At the tail of a remote-controlled mower, a gap between the removable deck and the last cross tube must be closed, and a bracket for a hand crank's shaft needs a footing there. Measured rearward from the deck's edge, the 30 mm square cross tube runs from 45 to 75 mm; its top is level with two side rails, 30 mm wide and centred 337 mm either side of the middle, and an oil bottle's neck of 28 mm comes up on the centreline at 22 mm, with a 36 mm cap that starts about 8 mm above the rails. The bracket, 44 mm wide and 6 mm thick, stands 92 mm left of centre at 57 to 63 mm and steadies a shaft turned by hand with about 20 N, outdoors in rain and dust, on 300 machines a year.

This is a cover that also ties the rails to the tube, so a flat laser-cut plate of 3 mm S235, welded on and powder coated, does both. It is 692 mm wide and 68 mm deep. It starts 1 mm behind the deck, so the deck lifts out freely. It stops 6 mm short of the tube's rear edge and of each rail's outer edge, which leaves a ledge for the fillet welds.

The crank's bracket lands where the tube lies directly underneath, so the sheet hardly bends.

A slot 34 mm wide, open to the front, goes round the oil neck with 3 mm on each side. The cap is wider than the slot but sits above the plate, so it can be unscrewed with everything in place. The slot ends 3 mm before the tube.

The part in CadQuery (millimetres):

```python
"""Tail plate. y runs rearward, with the deck's rear edge at y = 400; z = 0 is the top of the rails and the tube."""

import cadquery as cq

HALF = 356
TUB_T = 4
TUBE = 30
INSIDE = HALF - TUB_T
REAR_TUBE = 460
DECK_Y = (58, 400)

w, front, rear, notch = INSIDE - 6, DECK_Y[1] + 1, REAR_TUBE + 9, REAR_TUBE - TUBE / 2 - 3  # for the oil bottle's neck

neck = (
    cq.Workplane("XY", origin=(0, front, 0))
    .box(2 * 17, notch - front, 3, centered=(True, False, False))
    .edges("|Z and >Y")
    .fillet(16)
)

result = (
    cq.Workplane("XY", origin=(0, front, 0))
    .box(2 * w, rear - front, 3, centered=(True, False, False))
    .edges("|Z")
    .fillet(4)
    .cut(neck)
    .edges(cq.selectors.BoxSelector((-18, front - 1, 1), (18, front + 1, 2)))
    .fillet(3)
)
```
